Each side of a basket boom has one plate that holds both its pivot and the head of its luffing ram. From the pivot, x along the boom and z up, the ram's 40 mm pin is at x = 350, z = −110; its eye is 173 mm wide and 64 mm across. The pivot's bearing ring, 66 mm outside, is welded into the plate. The boom is a box 175 mm wide that begins at x = −160, with flat sides from z = 130 to 280. The column's cheeks stand 200 mm apart. At relief pressure the ram pushes on each plate with 53 kN, from nearly along the boom to square across it. Outdoors, 40 plates a year.

Pivot and ram pin are 367 mm apart, and that distance sets the boom's angle and the ram's leverage. With both holes in one plate, what the ram pushes along the line between them stays in the plate. What it pushes across that line, nearly all of it with the boom low, turns the plate with up to 53 × 0.367 = 19.5 kN m, and this goes through the welds into the boom's thin wall. The two end welds, 130 mm long and 655 mm apart, would bear it alone with 19.5 / 0.655 = 30 kN each, or 66 MPa in a 3.5 mm throat.

I choose 8 mm S355. The ram's pin bears with 53,000 / (40 × 8) = 166 MPa. The pivot's eye has a 55 mm radius round a 66.4 mm hole, which leaves 2 × 21.8 × 8 = 349 mm², or 152 MPa if the whole push comes back there. Over both plates the width is 191 mm, inside the cheeks, and the ram's eye has 1 mm on each side.

The upper part covers x = −135 to 520 and z = 140 to 270. It stays 10 mm inside the flat of the box, so there is room to weld along the upper edge and both ends. Straight lines run down to the two eyes. The laser cuts the outline; the ram's hole is bored after welding, in line with the other plate's.

The model, in FreeCAD:

```python
"""Lift root plate, drawn flat from the pivot: x runs along the boom, y is the height z on the boom, and the thickness is along z."""

import math
import FreeCAD as App
import Part
from FreeCAD import Vector

COLUMN_T = 8
LIFT_RAM_PIN = (350, -110)
LIFT_AXIS = 205
LIFT_RAM = {"pin": 40}
HUB = {40: (66, 40)}  # outside, length
WELD_GAP = 0.2


def polar(radius, angle, about=(0, 0)):
    return Vector(about[0] + radius * math.cos(math.radians(angle)), about[1] + radius * math.sin(math.radians(angle)), 0)


def tangent_angle(start, r0, end, r1):
    """The angle from each centre to its point on the outer tangent, going anticlockwise."""
    dx, dy = end[0] - start[0], end[1] - start[1]
    return math.degrees(math.atan2(dy, dx) - math.asin((r1 - r0) / math.hypot(dx, dy))) - 90


pivot = (0, 0)
pivot_r, pin_r = 55, 48
right, left = (520, LIFT_AXIS - 65), (-135, LIFT_AXIS - 65)

a = tangent_angle(left, 0, pivot, pivot_r)
b = tangent_angle(pivot, pivot_r, LIFT_RAM_PIN, pin_r)
c = tangent_angle(LIFT_RAM_PIN, pin_r, right, 0)

pivot_arc = Part.Arc(*[polar(pivot_r, angle, pivot) for angle in (a, (a + b) / 2, b)]).toShape()
pin_arc = Part.Arc(*[polar(pin_r, angle, LIFT_RAM_PIN) for angle in (b, (b + c) / 2, c)]).toShape()
bottom = Part.LineSegment(polar(pivot_r, b, pivot), polar(pin_r, b, LIFT_RAM_PIN)).toShape()
top = Part.makePolygon([
    polar(pin_r, c, LIFT_RAM_PIN),
    Vector(*right, 0),
    Vector(520, LIFT_AXIS + 65, 0),
    Vector(-135, LIFT_AXIS + 65, 0),
    Vector(*left, 0),
    polar(pivot_r, a, pivot),
])

outline = Part.Wire([pivot_arc, bottom, pin_arc] + top.Edges)
plate = Part.Face(outline).extrude(Vector(0, 0, COLUMN_T))
plate = plate.cut(Part.makeCylinder(HUB[40][0] / 2 + WELD_GAP, COLUMN_T + 2, Vector(*pivot, -1)))
plate = plate.cut(Part.makeCylinder(LIFT_RAM["pin"] / 2, COLUMN_T + 2, Vector(*LIFT_RAM_PIN, -1)))

result = plate
Part.show(result)
```
